Six wheels on each delivery robot, 1,800 a year in all, need a cover for the hub that stays on over paving in sun and frost, and comes out with a screwdriver when the wheel is serviced. On the four omni wheels it also hides the axle's end and keeps dirt off its nut; the two drive wheels have neither there, and the collar of their wheel cover offers the cap the same seat. Taking the hub's outer face as datum, the bore is 45 mm wide and 7 mm deep, then steps out to at least 46.2 mm for 3 mm, is at least 44.6 mm wide below that, and ends on a floor 11 mm down; the axle's nut, 18.5 mm across its corners, and the axle itself end at least 2 mm below the face.

The step in the bore offers a snap fit, so no screw is needed. A shallow dome covers the hub, and its skirt goes down 11 mm to stand on the floor. Barbs on the skirt reach 0.35 mm past the bore's radius and catch under the step.

Six slits, each 2 mm wide, part the skirt into fingers that can bend inward. The barbs' backs slope at 45°, so a firm pull brings the cap out again. A notch through skirt and rim, 5 mm wide at the foot and 4.6 mm at the rim, leaves 0.8 mm to the bore and takes a screwdriver with a 3.5 x 0.6 mm blade. Water and sand of up to about 0.8 mm can pass there, so as drawn the cap doesn't keep dirt off the nut of an omni wheel. On those wheels a dab of neutral silicone must close the notch once the cap is in; the blade pushes through it, and each service puts on a new one. Water and fine dust can still pass the 0.1 mm gap round the skirt.

The dome's underside stays within 0.2 mm of the hub's face over the nut, so at least 1.8 mm of the 2 mm of room there is kept. ASA stands sunlight. At 1,800 a year a small injection mould pays; blades on its core form the slits, and the gate is at the edge.

CAD program (FreeCAD, mm):

```python
"""Hub cap. Its fingers snap in behind a step of the hub; the barbs' backs slope at 45 degrees, so that it can be prised out."""

import math

import FreeCAD as App
import Part
from FreeCAD import Vector

CAP_DEPTH, CAP_CATCH, CAP_FINGERS, PRY_NOTCH = 11, 7, 6, 5
CAP_R = 22.5


def tapered(x0, x1, y0, y1, z, rise, angle):
    """The rectangle at height z, drawn up by rise and narrowing by angle."""
    d = rise * math.tan(math.radians(angle))
    # A wedge narrows along its y: turn its x, y, z to y, z, x
    wedge = Part.makeWedge(y0, z, x0, x0 + d, y0 + d, y1, z + rise, x1, x1 - d, y1 - d)
    return wedge.rotated(Vector(0, 0, 0), Vector(1, 1, 1), 120)


def outline(points):
    """A third number after a point rounds that corner."""
    corners = [Vector(p[0], 0, p[1]) for p in points]
    edges = []
    here = corners[0]
    for i in range(1, len(points)):
        corner = corners[i]
        if len(points[i]) == 3:
            radius = points[i][2]
            back = (corners[i - 1] - corner).normalize()
            ahead = (corners[(i + 1) % len(points)] - corner).normalize()
            half = back.getAngle(ahead) / 2
            inward = (back + ahead).normalize()
            start = corner + back * (radius / math.tan(half))
            end = corner + ahead * (radius / math.tan(half))
            middle = corner + inward * (radius / math.sin(half) - radius)
            edges.append(Part.LineSegment(here, start).toShape())
            edges.append(Part.Arc(start, middle, end).toShape())
            here = end
        else:
            edges.append(Part.LineSegment(here, corner).toShape())
            here = corner
    edges.append(Part.LineSegment(here, corners[0]).toShape())
    return Part.Face(Part.Wire(edges))


def turned(profile):
    return outline(profile).revolve(Vector(0, 0, 0), Vector(0, 0, 1), 360)


def cap_slits():
    """They part the cap's skirt into fingers; the last two make the notch for a screwdriver."""
    def slit(width, r, top, turn):
        shape = tapered(r, CAP_R + 3, -width / 2, width / 2, -CAP_DEPTH - 1, CAP_DEPTH + 1 + top, 1)
        return shape.rotated(Vector(0, 0, 0), Vector(0, 0, 1), turn)

    slits = [slit(2, CAP_R - 3, -1.8, (i + 0.5) * 360 / CAP_FINGERS) for i in range(CAP_FINGERS)]
    return slits + [slit(PRY_NOTCH, CAP_R - 3, -1.8, 180), slit(PRY_NOTCH, CAP_R - 1, 2, 180)]


barb, r = -CAP_CATCH - 0.5, CAP_R + 0.35
cap = turned([(0, 2), (10, 1.8), (CAP_R - 1.5, 1), (CAP_R - 0.2, 0), (CAP_R - 0.1, barb + 0.45), (r, barb), (r, barb - 0.6), (CAP_R - 0.55, -CAP_DEPTH),
              (CAP_R - 1.35, -CAP_DEPTH), (CAP_R - 1.55, -1, 0.6), (10, -0.2), (0, 0)])
cap = cap.cut(cap_slits()).removeSplitter()

result = cap
Part.show(result)
```
